Air drawn from cartons carries paper dust and crumbs toward an ejector's rubber flaps. A strainer below them must stop anything of 1 mm or more.

- Yearly need: 240.
- Datum: the middle of the valve assembly it closes from below.
- It lies flat on a frame 84 x 64 mm, whose window is 74 x 44 mm.
- Six M3 screws at X −29, 0 and 29, Y ±27 pass through; their 5.7 mm heads bear on this part.
- Air: about 780 L/min of free air. The open area should be at least twice that of the valve slots above, 430 mm² in all.
- Height for the part and the screw heads together: 3.5 mm, of which the heads take 1.7.
- Dry air, 5 to 40 °C. It must survive brushing when cleaned.

Slots pass more air than round holes of the same width and are easier to brush clean. At 0.8 mm wide they stop a 1 mm crumb.

There are 72 slots, each 19 mm long, in two rows of 36 at 2 mm pitch. A 3 mm web between the rows shortens the strips, which are 1.2 mm wide. The field stays inside the frame's window, so no slot is covered. The open area is about 72 x 15 = 1,080 mm², two and a half times the valve slots. At 13 L/s the air passes at 12 m/s, and part of the screen can clog before it becomes the narrowest point.

The sheet is 304 stainless, 0.5 mm thick. It takes brushing and the pressure of the screw heads, and uses little of the height. Laser cutting makes the slots, the six 3.4 mm holes and the 84 x 64 mm outline in one operation.

The part in CadQuery (millimetres):

```python
"""Dust screen. The brief's datum, the middle of the valve assembly, lies at X = -47 here; the upper face, Z = 0.5, meets the frame."""

import cadquery as cq

M3 = (3, 0.5, 2.5, 3.4)
EJECTOR_W = 64
EAR_Y = 27
VALVE_U = 47
VALVE_L = 84
VALVE_R = 3
VALVE_SCREW_PITCH = 29
DUST_T, DUST_SLOT_W, DUST_SLOT_L, DUST_PITCH, DUST_SLOTS, DUST_WEB = 0.5, 0.8, 19, 2, 36, 3
VALVE_SCREWS = [(-VALVE_U + k * VALVE_SCREW_PITCH, s * EAR_Y) for k in (-1, 0, 1) for s in (-1, 1)]


def valve_blank(thickness):
    """Outline and screw holes of the three metal sheets under the ejector."""
    return (
        cq.Workplane("XY")
        .center(-VALVE_U, 0)
        .rect(VALVE_L, EJECTOR_W)
        .extrude(thickness)
        .edges("|Z")
        .fillet(VALVE_R)
        .cut(cq.Workplane("XY").pushPoints(VALVE_SCREWS).circle(M3[3] / 2).extrude(thickness))
    )


slots = (
    cq.Workplane("XY")
    .center(-VALVE_U, 0)
    .rarray(DUST_PITCH, DUST_SLOT_L + DUST_WEB, DUST_SLOTS, 2)
    .slot2D(DUST_SLOT_L, DUST_SLOT_W, 90)
    .extrude(DUST_T)
)

result = valve_blank(DUST_T).cut(slots)
```
